The height sensor of a small indoor drone reads air pressure. Moving air from the propellers gets into the body and would disturb it. We want a cover that calms the air over the sensor but still lets the pressure through.

The sensor sits on the circuit board. The lid's flat underside is 2.2 mm above the board's surface, and the sensor's top leaves a little under 1.3 mm of that. The lid snaps on from above and can come off for service, so the cover should stay with the lid and leave nothing on the sensor. It must not push hard on the board. 200,000 a year, placed by hand.

A pad of open foam does this: air seeps through it, but gusts don't.

It is die-cut from self-adhesive strip and sticks to the lid, so it lifts off with the lid and the sensor stays clean. The pad is 5 × 5 mm with corners rounded by 0.5 mm, large enough to cover the sensor when placed by hand.

At 2.0 mm thick it is squeezed by over a third above the sensor, so it stays closed against it even if the lid sits slightly high. Round the sensor it ends 0.2 mm short of the board, so it doesn't press on the board's surface.

CAD program (build123d, mm):

```python
"""Barometer foam."""

from build123d import *

FOAM = (5.0, 5.0, 2.0)


def sheet(length, width, thick, radius=0.5):
    with BuildPart() as part:
        with BuildSketch():
            RectangleRounded(length, width, radius)
        extrude(amount=thick)
    return part.part


result = sheet(*FOAM)
```
